After a repair, a technician must bring each joint of a robot arm back to zero by hand. Both sides of every joint have a groove in the rim. When the two grooves line up, one small tool drops into both. Design that tool.

- Grooves: 4.00 mm wide, with rounded floors that run level 4 mm under the rim of the joint's actuator, about 10 mm long on each side of a seam up to 2 mm wide.
- At the upper arm the other rim is a skirt that laps the actuator's. It stands 7 mm higher, and its groove is a slot right through it, about 6 mm long.
- At the tool flange the floors are not level: the joint's groove floor is at radius 50 and the flange's at radius 36. The flange's groove is 5 mm long; its outer end lies 27 mm beyond the joint's groove, which is 18 mm long. A ring of radius 45 stands between.
- The smallest rim in the arm's shoulder has a radius of 85 mm; the hand is 875 mm from there.
- The tool is kept in the robot, held by one M4 screw through its middle.
- It is used for years and gets dropped. 300 a year.

The key's thickness decides how well zero is found, so it is laser cut from O1 gauge plate and ground to 3.97 mm. The 0.03 mm of play lets the shoulder turn by 0.03 / 85 rad to either side, about 0.3 mm at the hand. Blackening keeps off rust only while it is oiled, so the key is wiped with oil before it is stored.

Its back is 36 x 9 mm. On one side a tongue 20 mm long and 10 high enters level grooves. It reaches 9 mm into each across a 2 mm seam, and where both rims are level it holds the back at least 6 mm clear of them. Over the upper arm's skirt less than 0.5 mm is left, and only because the tongue stops on the rounded floor, about 2.5 mm deep.

On the other side, at the far end, a toe 5 mm wide and 14 long makes up the step from radius 50 to 36 at the tool flange. The back then lies in the joint's groove over 9 mm of its length and passes at least 5 mm above the ring between.

Corners have R1, which eases the key only lengthwise. Across its thickness, where the play is 0.03 mm, square edges on the tips of tongue and toe would catch on the rims, and so would one on the back's toe side, which enters the joint's groove at the tool flange. So a 0.3 mm chamfer runs round the whole outline on both faces. It lets the tongue sink 0.3 mm deeper than a square one, which still leaves over 0.4 mm above the upper arm's skirt. The M4 thread in the middle holds it when stored.

CAD program (OpenSCAD, mm):

```openscad
// Home key. A level tongue at one end of its back, and the toe for the tool flange at the other.

$fn = 96;
eps = 0.01;

HOME_GROOVE = [4, 4, 10];  // width, depth under the actuator's band, length
HOME_KEY = [36, 9];  // length and height of its back
KEY_TONGUE = [20, 10];  // and of its level tongue
KEY_PLAY = 0.03;
KEY_SCREW = [4, 8];
EDGE_BREAK = 0.3;  // leads the key's thickness into the grooves

band_d = 108;  // the frame's flange, which shows beside the seam
TOOL_D = 80;
TOOL_GROOVE = 5;

length = HOME_KEY[0];
height = HOME_KEY[1];
toe = (band_d - TOOL_D) / 2;
thickness = HOME_GROOVE[0] - KEY_PLAY;
fillet = 1;

left = -length / 2;
right = length / 2;
bottom = -height / 2;
top = height / 2;

// counterclockwise: x, y, start of the corner's arc, its turn (negative in an inner corner)
corners = [
    [left, bottom - KEY_TONGUE[1], 180, 90],
    [left + KEY_TONGUE[0], bottom - KEY_TONGUE[1], 270, 90],
    [left + KEY_TONGUE[0], bottom, 180, -90],
    [right, bottom, 270, 90],
    [right, top + toe, 0, 90],
    [right - TOOL_GROOVE, top + toe, 90, 90],
    [right - TOOL_GROOVE, top, 0, -90],
    [left, top, 90, 90]
];

function polar(radius, angle) = radius * [cos(angle), sin(angle)];

function arc_centre(c) =
    [c[0], c[1]] - polar(fillet, c[2]) - polar(fillet, c[2] + c[3]);

// the rounded outline at height z, drawn in by inset
function outline(inset, z) = [
    for (c = corners, k = [0 : $fn / 4])
        let (p = arc_centre(c)
                 + polar(fillet - sign(c[3]) * inset, c[2] + c[3] * k / ($fn / 4)))
        [p[0], p[1], z]
];

module chamfered_plate() {
    rings = [
        outline(EDGE_BREAK, 0),
        outline(0, EDGE_BREAK),
        outline(0, thickness - EDGE_BREAK),
        outline(EDGE_BREAK, thickness)
    ];
    n = len(rings[0]);
    polyhedron(
        points = [for (ring = rings, p = ring) p],
        faces = concat(
            [[for (i = [0 : n - 1]) i]],
            [for (j = [0 : 2], i = [0 : n - 1])
                let (
                    next = (i + 1) % n,
                    a = j * n + i,
                    b = (j + 1) * n + i,
                    c = (j + 1) * n + next,
                    d = j * n + next
                )
                each [[a, b, c], [a, c, d]]],
            [[for (i = [n - 1 : -1 : 0]) 3 * n + i]]
        ),
        convexity = 4
    );
}

difference() {
    chamfered_plate();
    translate([0, 0, -eps])
        cylinder(d = KEY_SCREW[0], h = thickness + 2 * eps);
}
```
